This part hangs a wire spool on the side of a robot's arm and holds the end of the wire's conduit. Origin: the spool's axis on the arm's machined face, with x along the wire's exit and z outward. The arm offers four M6 threads on a 150 mm circle, at 10° from x and every 90°, round an open pocket of 128 mm; the face is 180 across. The spool's spindle has four M6 threads on a 76 mm circle, the first at 41°. Spool, spindle and case weigh 18 kg, centred 91 mm out. The conduit's M12 stud points along x at y = 108, z = 91, with its shoulder at x = 164. The case's rim, 346 mm across, must stay clear. Yearly need: 300.

Spindle and conduit end have to keep their places relative to each other, so one piece holds both. It is laser-cut from 5 mm S355, with one arm bent up, and powder-coated.

The round part is 176 mm across, inside the arm's 180 mm face, and closes the open pocket. Four 6.6 mm holes on 150 mm fix it to the arm. Four more on 76 mm take the spindle's screws from behind; their heads disappear in the pocket, so the spindle is fitted on the bench. The static moment is 18 × 9.81 × 0.091 = 16 N m, spread over the wide screw circle.

A 40 mm wide tongue runs out tangentially and turns up at x = 164 with a 6 mm inside radius. Its 12.5 mm hole is 91 mm up, level with the middle of the winding, and the leg goes on 18 mm past it. The leg's nearest corner is 182 mm from the axis, which leaves 9 mm to the case's rim.

CAD program (build123d, mm):

```python
"""Spool plate. Closes the hub's pocket, carries the spindle and holds the conduit's end on a tangent to the winding"""

import math
from typing import NamedTuple
from build123d import *

UP = (0, 0, 1)
RIGHT = (0, 1, 0)
CLEAR = {3: 3.4, 4: 4.5, 5: 5.5, 6: 6.6, 8: 9, 10: 11, 12: 13.5, 16: 18}


def polar(r, angle):
    return r * math.cos(math.radians(angle)), r * math.sin(math.radians(angle))


def spaced(count, start=0):
    return [start + 360 * k / count for k in range(count)]


def ring(circle, angles, centre=(0, 0)):
    return [(centre[0] + u, centre[1] + v) for u, v in (polar(circle / 2, a) for a in angles)]


CORNERS = spaced(4, 45)
ARM_BACK = 112
SPOOL_CIRCLE = 150
SPOOL_PLATE_D, SPOOL_PLATE_T, OUTLET_ANGLE, OUTLET_OUT, OUTLET_SIDE, OUTLET_W = 176, 5, 55, 164, 108, 40
CASE_D = 332
CASE_TURN = round(math.degrees(math.asin(OUTLET_SIDE / (CASE_D / 2 - 3))))  # brings the case's outlet into the wire's way
SPOOL_W = 100
SPOOL_Y = 153
OUTLET_Y = SPOOL_Y + SPOOL_W / 2  # the wire leaves from the middle of the winding
SPINDLE_CIRCLE = 76


def side_plane(y):
    """The plane at that y, with x to the right and z up, looking along +y."""
    return Plane.XZ.offset(-y)


def outline(circles, inset=0):
    """A face bounded by arcs of the circles (u, v, r) and the tangents between them."""
    circles = [(Vector(u, v), r - inset) for u, v, r in circles]
    spans = []
    for (a, r), (b, s) in zip(circles, circles[1:] + circles[:1]):
        normal = (b - a).normalized().rotate(Axis.Z, -math.degrees(math.acos((r - s) / (b - a).length)))
        spans.append((a + normal * r, b + normal * s))
    edges = []
    for (before, start), (end, after) in zip(spans[-1:] + spans, spans):
        if (end - start).length > 1e-6:
            edges.append(Edge.make_tangent_arc(start, (start - before).normalized(), end))
        edges.append(Edge.make_line(end, after))
    return Face(Wire(edges))


def disc(d, centre=(0, 0)):
    return Face(Wire.make_circle(d / 2, Plane((*centre, 0))))


def bent(points, thick, radius):
    """The section of a bent sheet that lies to the left of the line through the points."""
    with BuildSketch() as section:
        line = [Vector(p) for p in points]
        normals = [(b - a).normalized().rotate(Axis.Z, 90) for a, b in zip(line, line[1:])]
        other = [p + (n + m) * (thick / (1 + n.dot(m))) for p, n, m in zip(line, normals[:1] + normals, normals + normals[-1:])]
        Polygon(*line, *other[::-1], align=None)
        for p, q, n, m in zip(line[1:], other[1:], normals, normals[1:]):
            inner, outer = (q, p) if n.cross(m).Z > 0 else (p, q)
            for corner, r in ((inner, radius), (outer, radius + thick)):
                fillet(section.vertices().sort_by_distance(corner)[0], r)
    return section.face()


def pierced(sketch, plane, depth):
    """Cuts an opening through a sheet."""
    extrude(plane * sketch, depth, both=True, mode=Mode.SUBTRACT)


class Bar(NamedTuple):
    """A flat bar along x with its end bent up."""
    start: float
    end: float
    leg: float
    width: float
    thick: float
    radius: float
    hole: float  # height of the hole in the leg
    bore: float = CLEAR[6]
    side: float = 0


OUTLET = Bar(100, OUTLET_OUT, OUTLET_Y - ARM_BACK + 18, OUTLET_W, SPOOL_PLATE_T, 6, OUTLET_Y - ARM_BACK, 12.5, OUTLET_SIDE)
SPOOL_PLATE_SPOTS = ring(SPOOL_CIRCLE, [a + OUTLET_ANGLE for a in CORNERS]) + ring(SPINDLE_CIRCLE, spaced(4, CASE_TURN))


def bar(b):
    extrude(side_plane(b.side - b.width / 2) * bent([(b.start, 0), (b.end, 0), (b.end, b.leg)], b.thick, b.radius), b.width, dir=RIGHT)
    pierced(disc(b.bore, (b.side, b.hole)), Plane.YZ.offset(b.end), 10)


def spool_plate_outline():
    return outline([(0, 0, SPOOL_PLATE_D / 2), (OUTLET.start, OUTLET.side, OUTLET.width / 2)])


with BuildPart() as spool_plate:
    extrude(spool_plate_outline(), SPOOL_PLATE_T, dir=UP)
    bar(OUTLET)
    for spot in SPOOL_PLATE_SPOTS:
        pierced(disc(CLEAR[6], spot), Plane.XY, 10)

result = spool_plate.part
```
